This shell covers the rear half of a low robot, whose chassis folds 4.5 degrees each way about a hinge 70 mm behind the axle and 70 mm high. All heights are from the floor. Four posts end at 205 mm, at 257 mm either side and 121 behind the axle, and at 163 and 225. The strapped battery reaches 208.5 mm high and 346 mm back. A plate comes down to 253 mm, and folding brings the cover 10 mm nearer; 25 mm must stay for fingers. A ring of 180 mm radius comes down to 225 mm about the robot's centre. The tyres, 170 mm across on an axle 85 mm high, can come 9.1 mm nearer. The front cover starts 7 mm ahead of the axle. Beside the ring, a pinion guard of 35 mm radius comes down to 220 mm, 138 mm to the left of the robot's centre and 148 behind; the platform's ear under it, of the same radius, sinks through the cover to 206 mm. A scanner 44 mm square stands up through the cover 398 mm behind the axle, and the bumper's lead, in a 10 mm hole, enters on the left, 267 behind and 31 high. Controls and a charging socket need a rear window 544 × 112 mm. The cover comes off for service; 400 a year.

Height is the tight place. The top must clear a strap at 208.5 mm and stay below 253 − 10 − 25 = 218. I set it at 216, with a wall of 3.7 mm, which leaves 3.8 mm over the strap. Behind the battery, from 361 mm back, it steps down to a deck at 160.

For one large shell at 400 a year I vacuum-form 5 mm ABS over a tool that shapes the inside, where everything fits, then rout and paint it. The walls lean in by 3 degrees to leave the tool.

The cover starts 7 mm behind the axle. Folding moves its top edge about 11 mm forward, so the 14 mm seam keeps nearly 3. Wheel arches of R 95 keep 10 − 9.1 = 0.9 mm at worst. The round opening is R 214, 34 mm clear of the ring, with a bay of R 69 that is as far clear of the pinion guard. That is with the chassis level: folding moves the opening's rear edge 12 mm forward, and the guard follows by only about 3, so 34 − 12 + 3 = 25 mm stays there for fingers. An opening 27 mm clear would keep only 18, 7 short. The bay just grazes the rim of the left inner well, and leaves the well's floor whole. Wells at the four posts sink the screw heads.

The part in CadQuery (millimetres):

```python
"""Rear cover."""

import math
import cadquery as cq

SKIRT_Z, DECK_Z, TOP_Z = 22, 160, 216
HALF_W, HALF_L = 311, 453  # at the skirt's edge
END_R, NOSE_R, CORNER_R, EDGE_R = 471, 200, 70, 7
LEAN = 3
WALL = 3.7  # the mean of 5 mm sheet that is blown to a bubble and then drawn down; the tool forms the inside, on which all else sits
SEAM = 14
BEVEL_X, BEVEL, BEVEL_R = 270, 20, 30
STEP_Y, STEP_R, STEP_HALF_W, STEP_CORNER_R, STEP_LEAN, STEP_TOP_R, STEP_FOOT_R = 361, 2200, 323, 70, 6, 12, 4
FLARE_H, FLARE_R, FLARE_SLOPE, FLARE_TOP_R, FLARE_FOOT_R, ARCH_R = 8.5, 95, 36, 12, 25, 95
FINGER_GAP = 34  # between this cover's opening and all that sinks through it, with the chassis level: 25 to ISO 13854, and 9 that folding takes
REAR_POSTS = [(s * x, y) for x, y in ((257, 121), (163, 225)) for s in (1, -1)]  # the battery slides out behind the inner pair
REAR_POST = 150
WELL_R = 7.5
WELL_SLOPE = 30
WELL_MOUTH_R = 3
SLEEVE_D = 8
WINDOW_W, WINDOW_Z, WINDOW_R = 544, (37, 149), 10
REAR_SCANNER_Y, REAR_SCANNER_HOLE = 398, 47
LEAD_AT, LEAD_HOLE = (-267, 31), 10  # for the bumper's lead
PAD_Z = 55
AXLE_Z = 85
MODULE = 3
RING_TEETH = 118
TURN_AT = 227
TURN_PINION_TEETH = 17
CUP_R = 32
CUP_T = 3


def sin(a):
    return math.sin(math.radians(a))


def cos(a):
    return math.cos(math.radians(a))


def tan(a):
    return math.tan(math.radians(a))


def polar(r, a, centre=(0, 0)):
    return centre[0] + r * cos(a), centre[1] + r * sin(a)


TURN_AXIS = polar(MODULE * (RING_TEETH + TURN_PINION_TEETH) / 2, TURN_AT)
RING_TIP_R = MODULE * (RING_TEETH + 2) / 2
RING_HOLE_R, PINION_HOLE_R = (r + FINGER_GAP for r in (RING_TIP_R, CUP_R + CUP_T))
END = cq.Plane(origin=(0, -HALF_L, SKIRT_Z), xDir=(1, 0, 0), normal=(0, sin(LEAN), cos(LEAN)))  # the rear wall: y inward, z up its slope


def end_outline(inset):
    return (
        cq.Sketch()
        .push([(0, HALF_L)])
        .circle(END_R - inset)
        .reset()
        .push([(0, inset + (HALF_L + 80) / 2)])
        .rect(700, HALF_L + 80, mode="i")
        .reset()
        .vertices("<Y")
        .fillet(NOSE_R - inset)
        .reset()
    )


def hull(inset):
    """The leaning walls."""
    foot, height = HALF_W - inset / cos(LEAN) + SKIRT_Z * tan(LEAN), 240
    head = foot - height * tan(LEAN)
    sides = (
        cq.Workplane("XZ")
        .polyline([(-foot, 0), (foot, 0), (head, height), (-head, height)])
        .close()
        .extrude(600, both=True)
    )
    return (
        cq.Workplane(END)
        .workplane(offset=-60)
        .placeSketch(end_outline(inset))
        .extrude(350)
        .intersect(sides)
        .edges()
        .filter(lambda e: e.Center().y < -300 and abs(e.Center().x) > 290 and 60 < e.Center().z < 180)
        .fillet(CORNER_R - inset)
    )


def roof(inset):
    """The raised top with its side bevels."""
    x, z = BEVEL_X - inset * tan(BEVEL / 2), TOP_Z - inset
    eave = z - (400 - x) * tan(BEVEL)
    profile = (
        cq.Sketch()
        .polygon([(-400, -10), (400, -10), (400, eave), (x, z), (-x, z), (-400, eave), (-400, -10)])
        .reset()
        .vertices(">Y")
        .fillet(BEVEL_R - inset)
        .reset()
    )
    return cq.Workplane("XZ").placeSketch(profile).extrude(600, both=True)


def rear_top(inset):
    deck, shift = DECK_Z - inset, inset * (1 / cos(STEP_LEAN) - tan(STEP_LEAN))
    foot = (
        cq.Sketch()
        .push([(0, STEP_R - STEP_Y)])
        .circle(STEP_R - shift)
        .reset()
        .push([(0, -100)])
        .rect(2 * (STEP_HALF_W - shift), 600, mode="i")
        .reset()
        .vertices("<Y")
        .fillet(STEP_CORNER_R - shift)
        .reset()
    )
    step = (
        cq.Workplane("XY", origin=(0, 0, deck))
        .placeSketch(foot)
        .extrude(80, taper=STEP_LEAN)
        .intersect(roof(inset))
        .edges()
        .filter(lambda e: e.BoundingBox().zmin > 175 and e.BoundingBox().ymax < -280)
        .fillet(STEP_TOP_R - inset)
    )
    return (
        step.union(cq.Workplane("XY").box(760, 900, deck).translate((0, -100, deck / 2)))
        .edges()
        .filter(lambda e: abs(e.Center().z - deck) < 0.01 and -400 < e.Center().y < 150 and abs(e.Center().x) < 340)
        .fillet(STEP_FOOT_R + inset)
    )


def flare(inset):
    """The swelling round a wheel; below the axle it runs straight down, so that the sheet leaves its tool."""
    x, r = FLARE_H - inset, FLARE_R - inset * tan(FLARE_SLOPE / 2)
    top, foot = (x, r), (-inset, r + FLARE_H / tan(FLARE_SLOPE))
    outline = (
        cq.Sketch()
        .polygon([(-inset - 3, 0), (x, 0), top, foot, (-inset, foot[1] + 10), (-inset - 3, foot[1] + 10), (-inset - 3, 0)])
        .reset()
        .vertices(cq.selectors.NearestToPointSelector((*top, 0)))
        .fillet(FLARE_TOP_R - inset)
        .reset()
        .vertices(cq.selectors.NearestToPointSelector((*foot, 0)))
        .fillet(FLARE_FOOT_R + inset)
        .reset()
    )
    arch = cq.Workplane("XY").placeSketch(outline).revolve(180, (0, 0), (1, 0))
    leg = cq.Workplane("XY").placeSketch(outline).extrude(-(AXLE_Z - 5))
    return (
        arch.union(leg)
        .union(leg.mirror("XZ"))
        .rotate((0, 0, 0), (0, 1, 0), -LEAN)
        .translate((HALF_W - (AXLE_Z - SKIRT_Z) * tan(LEAN), 0, AXLE_Z))
    )


posts, seat = [(x, -y) for x, y in REAR_POSTS], PAD_Z + REAR_POST


def well(inset):
    floor, r = seat + WALL - inset, WELL_R + inset * tan(45 - WELL_SLOPE / 2)
    brim, rim = TOP_Z - inset + 0.05, 0.2 if inset else 2
    mouth = (r + (brim - floor) * tan(WELL_SLOPE), brim)
    profile = (
        cq.Sketch()
        .polygon([(0, floor), (r, floor), mouth, (mouth[0] + rim, brim), (mouth[0] + rim, brim + 1), (0, brim + 1), (0, floor)])
        .reset()
    )
    if not inset:
        profile = profile.vertices(cq.selectors.NearestToPointSelector((*mouth, 0))).fillet(WELL_MOUTH_R).reset()
    return cq.Workplane("XZ").placeSketch(profile).revolve(360, (0, 0), (0, 1))


def cover_form(inset):
    """A cover's outside, or with inset its inside, which is the forming tool."""
    body = hull(inset)
    walls = body.val().Shells()[0]

    def on_walls(e):
        return all(cq.Vertex.makeVertex(*e.positionAt(t).toTuple()).distance(walls) < 1e-3 for t in (0.2, 0.5))

    swelling = flare(inset)
    form = (
        rear_top(inset)
        .intersect(body)
        .edges()
        .filter(lambda e: e.BoundingBox().zmin > 150 and e.Center().y < 20 and on_walls(e))
        .fillet(EDGE_R - inset)
        .union(swelling)
        .union(swelling.rotate((0, 0, 0), (0, 0, 1), 180))
    )
    tool = well(inset)
    for x, y in posts:
        form = form.cut(tool.translate((x, y, 0)))
    return form


half_space = cq.Workplane("XY").box(700, 500, 300, centered=(True, True, False)).translate((0, -SEAM / 2 - 250, SKIRT_Z))
wheel_arch = cq.Workplane("YZ").center(0, AXLE_Z).circle(ARCH_R).extrude(350, both=True)
lead_hole = cq.Workplane("YZ", origin=(-HALF_W, 0, 0)).center(*LEAD_AT).circle(LEAD_HOLE / 2).extrude(10, both=True)
ring_opening = (
    cq.Workplane("XY", origin=(0, 0, DECK_Z - 10))
    .circle(RING_HOLE_R)
    .extrude(80)
    .union(cq.Workplane("XY", origin=(*TURN_AXIS, DECK_Z - 10)).circle(PINION_HOLE_R).extrude(80))
)
scanner_opening = (
    cq.Workplane("XY")
    .box(REAR_SCANNER_HOLE, REAR_SCANNER_HOLE, 80)
    .edges("|Z")
    .fillet(3.5)
    .translate((0, -REAR_SCANNER_Y, DECK_Z + 30))
)
sleeve_holes = cq.Workplane("XY", origin=(0, 0, seat)).pushPoints(posts).circle(SLEEVE_D / 2 + 0.2).extrude(6, both=True)
window = (
    cq.Workplane("XY")
    .box(WINDOW_W, 100, WINDOW_Z[1] - WINDOW_Z[0])
    .edges("|Y")
    .fillet(WINDOW_R)
    .translate((0, -420, sum(WINDOW_Z) / 2))
)

result = (
    cover_form(0)
    .intersect(half_space)
    .cut(cover_form(WALL))
    .cut(wheel_arch)
    .cut(lead_hole)
    .cut(ring_opening)
    .cut(scanner_opening)
    .cut(sleeve_holes)
    .cut(window)
)
```
